The rear end of a stepper motor needs a cap that carries the bearing and centres the rotor in a 0.08 mm air gap. Distances run back from the core's end face; angles run anticlockwise, seen from behind.

- Core: 56.4 mm square with its corners cut back to 19 mm from the axis; bore 35.16 mm. The rotor ends 2 mm inside it.
- Bearing 22 x 7 mm, from 0 to 7 mm, free to slide; a wave washer behind it needs 2.3 mm and pushes with 29 N. Radial load 34 N.
- An 8 mm shaft passes through.
- Four M3 screws at (±24.2, ±15), heads 5.6 x 2.4 mm, sunk.
- Windings: octagonal, 25.15 mm to the flats; 7.5 mm high within 45° of the lead, 6.2 mm elsewhere. Their round opening is 36.8 mm at the core's face and 38 mm from 1 mm back.
- A soldered lead leaves at 247.5°, radius 24.8 mm, in a 7 mm relief with ears 11 mm wide and 1.2 mm thick, from radius 19.8 to 26.4 mm and from 8.2 to 9.4 mm back. The cap goes on afterwards.
- An encoder bracket sits at 11 mm, on M3 screws at radius 26 mm, 122° and 302°.
- 20,000 a year.

The air gap decides how this cap is made. It is die-cast in A380, then the joint face, a locating boss and the bearing seat are turned together. The boss is 35.15 mm across and enters the core by 1.2 mm, short of the rotor. The seat is 22.007 to 22.020 mm, true to the boss within 0.02 mm, so the bearing slides without wandering. It is 9.3 mm deep: 7 for the bearing and 2.3 for the washer.

Between seat and boss the casting would be a ring over 6 mm thick, and likely to be porous where it is bored. A cored groove that reaches 6.5 mm below the joint face splits it into two thin walls.

The lead's notch is open to the side and to the joint face, so the cap comes down over a lead that is already soldered. A pocket in the 2.8 mm floor takes the ears.

Counterbores of 5.8 x 2.5 mm sink the screw heads. The bracket's holes are tapped in small bosses, cored wider behind the thread so that the tap runs out freely.

The model, in FreeCAD:

```python
"""Rear cap.

z = 0 is the joint face, on the core's end face. z points into the core, so distances back from it are negative.
x is mirrored: an angle a, seen from behind, is 180 - a here.
"""

import math
import FreeCAD as App
import Part
from FreeCAD import Vector

FRAME = 56.4
HALF = FRAME / 2
RECESS, RECESS_R, EDGE_R = 19, 4.5, 1.5  # the corner recesses: wall from the axis, root and edge radii
CAP_L = 11
SHEET, STATOR_SHEETS = 0.5, 108
STACK = SHEET * STATOR_SHEETS
STACK_END = CAP_L + STACK
BODY_L = STACK_END + CAP_L
MIDDLE = BODY_L / 2
TIE_BOLTS = [(sx * 24.2, sy * 15) for sx, sy in ((1, 1), (-1, 1), (-1, -1), (1, -1))]
TIE_SEAT_D = 5.8
TIE_SEAT_DEPTH = 2.5
TIE_LEAD_D = 3.8
M3_CLEAR = 3.4
POLES = 8
POLE_PITCH = 360 / POLES
ROTOR_D, AIR_GAP = 35, 0.08
BORE = ROTOR_D + 2 * AIR_GAP
SLOT_ANGLES = [(p + 0.5) * POLE_PITCH for p in range(POLES)]
LEAD_ANGLE, LEAD_R = 247.5, 24.8
LAND_L = 2
SET_GAP = 2
GLUE_PLAY = 0.02
CUP_SHEETS = 22
MAGNET_T = 2
CUP_L = CUP_SHEETS * SHEET
CUP_PITCH = CUP_L + MAGNET_T
ROTOR_L = 2 * (CUP_PITCH + CUP_L) + SET_GAP
ROTOR_FROM = MIDDLE - ROTOR_L / 2
SHOULDERS = (ROTOR_FROM - LAND_L, ROTOR_FROM + ROTOR_L + LAND_L)
MOTOR_BEARING = (8, 22, 7, 12.5)  # 608: bore, outside, width, inner ring
BEARING_STATIONS = (SHOULDERS[0] - MOTOR_BEARING[2], SHOULDERS[1])
WAVE_ROOM = 2.3
STOCK, OUTER_DRAFT, INNER_DRAFT, CAST_R = 0.7, 1, 3, 0.8
ROUND_STOCK = 0.4
CAP_FLOOR, CAP_FLATS, POCKET_DRAFT = 2.8, 25.45, 2
SPIGOT_D, SPIGOT_H = BORE - 0.01, 1.2
GROOVE_RADII, GROOVE_DEPTH = (13.1, 15.9), 6.5
FRONT_SEAT = CAP_L - BEARING_STATIONS[0]
REAR_SEAT = FRONT_SEAT + WAVE_ROOM
SEAT_D = MOTOR_BEARING[1] + GLUE_PLAY  # the bearing's outer ring slides in it
SHAFT_HOLE = 9
LEAD_IN = 0.3
WING_ANGLE, WING_R = 122, 26  # the encoder bracket's screws
WING_ANGLES = (WING_ANGLE, WING_ANGLE + 180)
WING_BOSS_D, WING_THREAD, WING_CORE_D = 5.6, 4.6, 4.4
NOTCH_W = 7  # the motor lead's notch is open to the side and to the joint face
EAR_RADII = (19.8, 26.4)
EAR_W = 11
EAR_T = 1.2
ORIGIN, Z_AXIS = Vector(0, 0, 0), Vector(0, 0, 1)


def polar(radius, angle):
    return radius * math.cos(math.radians(angle)), radius * math.sin(math.radians(angle))


def turned(point, angle):
    """A point (x, y, and what may follow) turned about the axis."""
    c, s = polar(1, angle)
    return (point[0] * c - point[1] * s, point[0] * s + point[1] * c, *point[2:])


def lean(depth, draft):
    return depth * math.tan(math.radians(draft))


def rounded(corners):
    """A closed wire from corners (point, radius); radius 0 leaves the corner sharp."""
    edges, starts, ends = [], [], []
    count = len(corners)
    arcs = []
    for i, (p, radius) in enumerate(corners):
        if not radius:
            starts.append(p)
            ends.append(p)
            arcs.append(None)
            continue
        back = (corners[i - 1][0] - p).normalize()
        ahead = (corners[(i + 1) % count][0] - p).normalize()
        half = back.getAngle(ahead) / 2
        reach = radius / math.tan(half)
        middle = p + (back + ahead).normalize() * (radius / math.sin(half) - radius)
        starts.append(p + back * reach)
        ends.append(p + ahead * reach)
        arcs.append(Part.Arc(starts[i], middle, ends[i]).toShape())
    for i in range(count):
        if arcs[i]:
            edges.append(arcs[i])
        edges.append(Part.LineSegment(ends[i], starts[(i + 1) % count]).toShape())
    return Part.Wire(edges)


def outline(corners, z):
    """A wire at height z from corners (x, y, radius)."""
    return rounded([(Vector(x, y, z), radius) for x, y, radius in corners])


def half_section(corners):
    """Half a section (r, z, and a radius if the corner is round), ready to revolve about z."""
    return Part.Face(rounded([(Vector(c[0], 0, c[1]), c[2] if len(c) > 2 else 0) for c in corners]))


def octagon(flats, radius, z):
    return outline([(*polar(flats / math.cos(math.radians(POLE_PITCH / 2)), a), radius) for a in SLOT_ANGLES], z)


def body_corners(inset=0):
    side, wall = HALF - inset, RECESS - inset
    quarter = [(side, wall, EDGE_R - inset), (wall, wall, RECESS_R + inset), (wall, side, EDGE_R - inset)]
    return [turned(p, a) for a in (0, 90, 180, 270) for p in quarter]


def fillet_bottom(solid, z, radius):
    return solid.makeFillet(radius, [e for e in solid.Edges if abs(e.CenterOfMass.z - z) < 0.001])


def cap_inside(seat):
    """The cast room for the end windings, and the cored boss that stands in it."""
    floor, top = CAP_FLOOR - CAP_L, SPIGOT_H + ROUND_STOCK
    flats, radius, inset = CAP_FLATS + lean(STOCK, POCKET_DRAFT), EDGE_R + 0.5, lean(STOCK - floor, POCKET_DRAFT)
    room = Part.makeLoft([octagon(flats, radius, STOCK), octagon(flats - inset, radius - inset, floor)], True, True)
    room = fillet_bottom(room, floor, CAST_R)
    room = room.fuse(Part.makeCylinder(MOTOR_BEARING[1] / 2, seat - ROUND_STOCK, Vector(0, 0, ROUND_STOCK - seat))).removeSplitter()
    outer, core, (g0, g1) = SPIGOT_D / 2 + ROUND_STOCK - 0.1, MOTOR_BEARING[1] / 2 - ROUND_STOCK + 0.1, GROOVE_RADII
    foot, slope, web = outer + lean(top - floor, INNER_DRAFT), lean(top + GROOVE_DEPTH, INNER_DRAFT), ROUND_STOCK - seat
    under = floor - 1
    boss = half_section([(0, under), (foot + 1, under), (foot + 1, floor), (foot, floor, CAST_R), (outer, top), (g1, top), (g1 - slope, -GROOVE_DEPTH, CAST_R),
                         (g0 + slope, -GROOVE_DEPTH, CAST_R), (g0, top), (core, top), (core - lean(top - web, 2), web, CAST_R), (0, web)])
    return room, boss.revolve(ORIGIN, Z_AXIS, 360)


def cap_turning(seat):
    """What the lathe takes from the inside: joint face, spigot, bearing seat and shaft hole."""
    r, spigot, c = SEAT_D / 2, SPIGOT_D / 2, LEAD_IN
    section = half_section([(0, 3), (FRAME, 3), (FRAME, 0), (spigot, 0), (spigot, SPIGOT_H - c), (spigot - c, SPIGOT_H), (r + c, SPIGOT_H), (r, SPIGOT_H - c), (r, -seat),
                            (SHAFT_HOLE / 2, -seat), (SHAFT_HOLE / 2, -2 * CAP_L), (0, -2 * CAP_L)])
    return section.revolve(ORIGIN, Z_AXIS, 360)


REAR_WING_HOLES = [polar(WING_R, 180 - a) for a in WING_ANGLES]
REAR_LEAD_ANGLE = 180 - LEAD_ANGLE


def notch_cutter():
    """The motor lead's notch, along +x."""
    height, r = STOCK + CAP_L, NOTCH_W / 2
    wide = r + lean(height, POCKET_DRAFT)
    end = Part.makeCone(r, wide, height, Vector(LEAD_R, 0, -CAP_L))
    section = Part.makePolygon([Vector(LEAD_R, y, z) for y, z in ((-r, -CAP_L), (r, -CAP_L), (wide, STOCK), (-wide, STOCK), (-r, -CAP_L))])
    return end.fuse(Part.Face(section).extrude(Vector(2 * NOTCH_W, 0, 0))).removeSplitter()


def ear_outline(z, grow=0):
    r0, r1, w, radius = EAR_RADII[0] - grow, EAR_RADII[1] + grow, EAR_W / 2 + grow, 1.5 + grow
    return outline([(r0, -w, radius), (r1, -w, radius), (r1, w, radius), (r0, w, radius)], z)


def rear_cap_skin():
    inset = lean(STOCK + CAP_L, OUTER_DRAFT)
    skin = Part.makeLoft([outline(body_corners(), STOCK), outline(body_corners(inset), -CAP_L)], True, True)
    return fillet_bottom(skin, -CAP_L, 0.4)


def rear_cap_casting():
    room, boss = cap_inside(REAR_SEAT)
    part = rear_cap_skin().cut(room).fuse(boss).removeSplitter()
    for x, y in REAR_WING_HOLES:
        part = part.fuse(Part.makeCone(WING_BOSS_D / 2 + 0.3, WING_BOSS_D / 2, WING_THREAD - 1, Vector(x, y, 1 - CAP_L)))
    part = part.removeSplitter()
    for x, y in REAR_WING_HOLES:  # room for the tap's run-out
        part = part.cut(Part.makeCone(WING_CORE_D / 2, WING_CORE_D / 2 + lean(CAP_L, INNER_DRAFT), CAP_L, Vector(x, y, WING_THREAD - CAP_L)))
    z = CAP_FLOOR - EAR_T - CAP_L
    ears = Part.makeLoft([ear_outline(z), ear_outline(STOCK, lean(STOCK - z, POCKET_DRAFT))], True, True)
    for cutter in (notch_cutter(), ears):  # both widen toward the joint face, and lead the relief in
        part = part.cut(cutter.rotated(ORIGIN, Z_AXIS, REAR_LEAD_ANGLE))
    return part.removeSplitter()


part = rear_cap_casting().cut(cap_turning(REAR_SEAT))
for x, y in TIE_BOLTS:
    part = part.cut(Part.makeCylinder(M3_CLEAR / 2, 2 * CAP_L, Vector(x, y, -CAP_L)))
    part = part.cut(Part.makeCylinder(TIE_SEAT_D / 2, TIE_SEAT_DEPTH, Vector(x, y, -CAP_L)))
    part = part.cut(Part.makeCone(0, TIE_LEAD_D / 2, TIE_LEAD_D / 2, Vector(x, y, -TIE_LEAD_D / 2)))
for x, y in REAR_WING_HOLES:
    part = part.cut(Part.makeCylinder(3 / 2, 3 * CAP_L, Vector(x, y, -2 * CAP_L)))  # M3

result = part.removeSplitter()
Part.show(result)
```
